In a survey boat's hull, a power board and two motor speed controllers need a removable carrier that also takes away the controllers' heat. 30 a year. Datum: centreline at the carrier's underside; x to port, y aft from the bow, in mm.
- Room: x 60.5 to 175, y 745 to 1,000. It enters through a 150 x 210 hatch.
- A frame at y 743-745 has slots 25 wide and 3.2 high at x 87 and 143.
- An aluminium shelf supports it from y 836 to 884, with M4 nuts at (68, 846) and (68, 868).
- Board standoffs, 4.2 shank: (80, 757), (166, 757), (80, 831), (131.5, 809), (80, 877), (166, 877).
- Controllers: M3 threads at y 914, x 69, 111, 122 and 164.
- Cables pass down beside x 61-73 from y 770 to 832.
- Damp air.

Heat and the hatch decide this part. A flat 3 mm plate of 5052-H32 conducts heat to the shelf and frame, takes clinched standoffs and gives the M3 screws 3 mm of thread. Laser cutting makes its outline.

The body is 111 x 198 mm. With its tabs it is 204 mm long, so it passes the 210 mm hatch flat, with the equipment already fitted. It spans x 61.5 to 172.5, inside the room on both sides. The two standoffs at x 166 set its width: M3 clinch standoffs need about 6 mm to the edge, or the edge bulges and they hold less. A body 110 mm wide would leave them 5.5 mm; this one leaves them 6.5 mm.

Two tabs, 24 mm wide and 6 mm long, slide into the frame and hold the front down. Only two screws are then needed, both near the inner edge where a driver reaches them through the hatch. Their holes are 5 mm for M4, because the cut plate has to meet nuts in a welded structure.

A notch from y 770 to 832, out to x 73, lets the cables down past the inner edge. Its corners have a 5 mm radius.

CAD program (build123d, mm):

```python
"""Equipment tray."""

from build123d import *

STOUT = 3
FRAME_Y = 745
RAIL_X = 60.5
SLIDE_PLAY = 0.5
TRAY, TRAY_TABS, TRAY_TAB, TRAY_SCREWS = (111, 198), (87, 143), (24, 6), [(68, 846), (68, 868)]  # body, places of the tabs, size of a tab, screws
TRAY_NOTCH, TRAY_NOTCH_X = (770, 832), {1: 73, -1: 95}  # cables pass down here; 1 is port, the side of this tray
BOARD_AT = (123, 817)
STANDOFF_D = 4.2
BOARD_SCREWS = [*[(x, y) for x in (-43, 43) for y in (-60, 60)], (-43, 14), (8.5, -8)]
ESC_AT = [(143, 914), (90, 914)]
ESC_EARS = 42
WIDE = 5  # for M4, where a cut pattern meets a welded one
STANDING = (Align.CENTER, Align.MIN)
ESC_SCREWS = [(x + way * ESC_EARS / 2, y) for x, y in ESC_AT for way in (-1, 1)]
STANDOFFS = [(BOARD_AT[0] + x, BOARD_AT[1] + y) for x, y in BOARD_SCREWS]


def tray_plan(side):
    """Two tabs go into the frame, two screws into the shelf."""
    inner = RAIL_X + 2 * SLIDE_PLAY
    with BuildSketch() as plan:
        with Locations((side * (inner + TRAY[0] / 2), FRAME_Y)):
            RectangleRounded(*TRAY, 5, align=STANDING)
        with Locations(*[(side * x, FRAME_Y) for x in TRAY_TABS]):
            RectangleRounded(TRAY_TAB[0], 2 * TRAY_TAB[1], 2)
        with Locations((0, TRAY_NOTCH[0])):
            RectangleRounded(2 * TRAY_NOTCH_X[side], TRAY_NOTCH[1] - TRAY_NOTCH[0], 5, align=STANDING, mode=Mode.SUBTRACT)
        with Locations(*[(side * x, y) for x, y in TRAY_SCREWS]):
            Circle(WIDE / 2, mode=Mode.SUBTRACT)
    return plan.sketch


with BuildPart() as tray:
    extrude(tray_plan(1), amount=STOUT)
    with Locations(*STANDOFFS):
        Hole(STANDOFF_D / 2)  # self-clinching standoffs
    with Locations(*ESC_SCREWS):
        Hole(1.5)  # M3

result = tray.part
```
